The hand-steering bar of a pallet truck folds forward about a cross hinge. Two of these parts, one on each flank of its stem, join stem to hinge, stop the fold and signal its angle. From the hinge axis, with the bar upright: the hinge sleeve is 18 mm in diameter; the stem, 50 mm wide, stands 30.5 to 55.5 mm behind and starts 8 mm above. A fixed 10 mm cross pin lies 32 mm behind and must stop the bar at 0° and 80°. Two fixed inductive proximity switches sit at 54 mm radius, 80° and 20° below the rearward horizontal, facing one flank. The first must be on up to 8° of fold, the second from 12° to 68°. A fixed cover lies 17 mm above the axis; its slot for the bar, 67 mm wide, runs from 15.5 mm ahead of the axis to 69 mm behind. Hands may push 300 N, 300 mm above the axis. 600 are needed a year.

Hinge arm, end stop and switch cam all turn together, so one flat profile can do the three jobs. It is laser cut from 6.35 mm S355, which welds to both sleeve and stem.

The stop is an arc slot at 32 mm radius, 10.6 mm wide, whose ends meet the pin at 0° and 80°. The full hand load gives 300 × 300/32 = 2.8 kN there, 1.4 kN for each plate. On the 10 mm pin that is 1400/(10 × 6.35) = 22 MPa.

A rim of 62 mm radius, from 88° to 32° below the rearward horizontal, forms the cam. It leaves the first switch after 8° and covers the second from 12° to 68°.

The arm, 25 to 62 mm behind the axis, stands up through the cover's slot. Folded by 80°, its front edge passes over the slot's front end 28 mm above the axis and clears the cover at 17 mm. The arm runs up to 106 mm, for long welds along the stem. The sleeve's hole has 0.3 mm of play for assembly.

The part in build123d (millimetres):

```python
"""Tiller knuckle. About the hinge axis, with the bar upright: x runs rearward and y up. One lies on each side of the stem; below the cover it is the stop quadrant and the switches' cam."""

import math
from build123d import *

def polar(radius, degrees, centre=(0, 0)):
    return (centre[0] + radius * math.cos(math.radians(degrees)), centre[1] + radius * math.sin(math.radians(degrees)))


PLATE_6 = 6.35
SLIP = 0.3  # play of a plate over a tube or channel that it is welded to
HINGE, TILLER_RANGE = (-153, 666), 80  # the axis, measured rearward and up from the truck's own origin; the fold in degrees
KNUCKLE_FRONT, KNUCKLE_BACK, KNUCKLE_TOP, KNUCKLE_HUB_R = -128, -91, 772, 14
SLEEVE_D = 18
STOP_PIN_D = 10
STOP_SLOT_R = 32
QUADRANT_R = 44
CAM_R = 62
CAM_SPAN = (-88, -32)


def outline(*corners):
    """A polygon; a corner (u, v, r) is rounded to r."""
    with BuildSketch() as shape:
        Polygon(*[corner[:2] for corner in corners], align=None)
        for u, v, radius in (corner for corner in corners if len(corner) > 2):
            fillet(shape.vertices().sort_by_distance((u, v, 0))[0], radius)
    return shape.sketch


def sector(radius, start, end):
    with BuildSketch() as shape:
        with BuildLine():
            Polyline(polar(radius, end), (0, 0), polar(radius, start))
            ThreePointArc(*[polar(radius, angle) for angle in (start, (start + end) / 2, end)])
        make_face()
    return shape.sketch


front, back, top = KNUCKLE_FRONT - HINGE[0], KNUCKLE_BACK - HINGE[0], KNUCKLE_TOP - HINGE[1]
inset = math.degrees(SLIP / STOP_SLOT_R)
with BuildPart() as knuckle:
    with BuildSketch():
        add(outline((0, 0), (back, 0, 6), (back, top, 10), (front, top, 10), (front, KNUCKLE_HUB_R, 8), (0, KNUCKLE_HUB_R)))
        Circle(KNUCKLE_HUB_R)
        add([sector(QUADRANT_R, -TILLER_RANGE - 22, 0), sector(CAM_R, *CAM_SPAN)])
        SlotArc(CenterArc((0, 0), STOP_SLOT_R, -inset, 2 * inset - TILLER_RANGE, mode=Mode.PRIVATE), STOP_PIN_D + 2 * SLIP, mode=Mode.SUBTRACT)
        Circle((SLEEVE_D + SLIP) / 2, mode=Mode.SUBTRACT)
    extrude(amount=PLATE_6)

result = knuckle.part
```
